In neutral, the user turns a hoist's handwheel back to open the brake. Something on the shaft has to stop it after 15° to 45°.

Datum: a shoulder on the shaft, z = 0, outward positive. From there the shaft has a hexagon 10.3 mm across flats, corners cut to 11.3 mm, 9.7 mm long, then an M8 thread up to z = 26.2 for a 16 mm washer 1.6 mm thick and a nut 9.2 mm high.

The brake's gear screws along the shaft with 8 mm of lead. Its face comes out to z = -0.3 with the brake open. It carries a dog 60° wide between radii 9 and 13.5 mm, 6.5 mm high. The gear can be started on any of four thread starts. As the discs wear it must still tighten by 77°.

The handwheel's floor can come down to z = 5.5 and has a 17 mm hole; its screw bosses begin at radius 14.3 mm. Loads are those of a hand. 20,000 a year.

The dog's angle with the brake shut depends on which thread start was caught, so the stop must be settable. A hexagon bore, 10.5 mm across flats, gives six places 60° apart. Together with starts 90° apart they make steps of 30°, and one place always falls between 15° and 45°.

The stop is a finger 90° wide, reaching to 13.5 mm radius like the dog and clearing the screw bosses by 0.8 mm. Finger and dog leave 210° of travel. With 45° used for opening, 165° remain for tightening, well over 77°. The finger is 5 mm thick, so it stays under the handwheel's floor when the discs are worn.

The 16 mm hub passes through the floor's hole and inside the dog. It is 14.2 mm long, longer than the hexagon, so the nut clamps the cam and not the shaft.

All walls are straight along the axis, so it is pressed from steel powder, sintered and hardened to 35 HRC.

CAD program (OpenSCAD, mm):

```openscad
// Stop cam.

$fn = 96;

CAM_Z = 65.3;
CAM_T = 5;
CAM_END = 79.5;
CAM_D = 16;
CAM_BORE = 11.5;
CAM_HEX = 10.5;
CAM_ANGLE = 90;
CAM_REACH = 13.5;

eps = 0.01;

function polar(r, angle) = [r * cos(angle), r * sin(angle)];

// Outline of the stop's finger, from the axis out, centred on +x.
module sector(angle) {
    steps = ceil($fn * angle / 360);
    polygon(concat(
        [[0, 0]],
        [for (i = [0 : steps]) polar(CAM_REACH, angle * (i / steps - 1 / 2))]
    ));
}

module hub() {
    cylinder(d = CAM_D, h = CAM_END - CAM_Z);
}

module bore() {
    translate([0, 0, -eps])
        linear_extrude(CAM_END - CAM_Z + 2 * eps)
            intersection() {
                circle(d = CAM_HEX / cos(30), $fn = 6);
                circle(d = CAM_BORE);
            }
}

difference() {
    union() {
        linear_extrude(CAM_T) sector(CAM_ANGLE);
        hub();
    }
    bore();
}
```
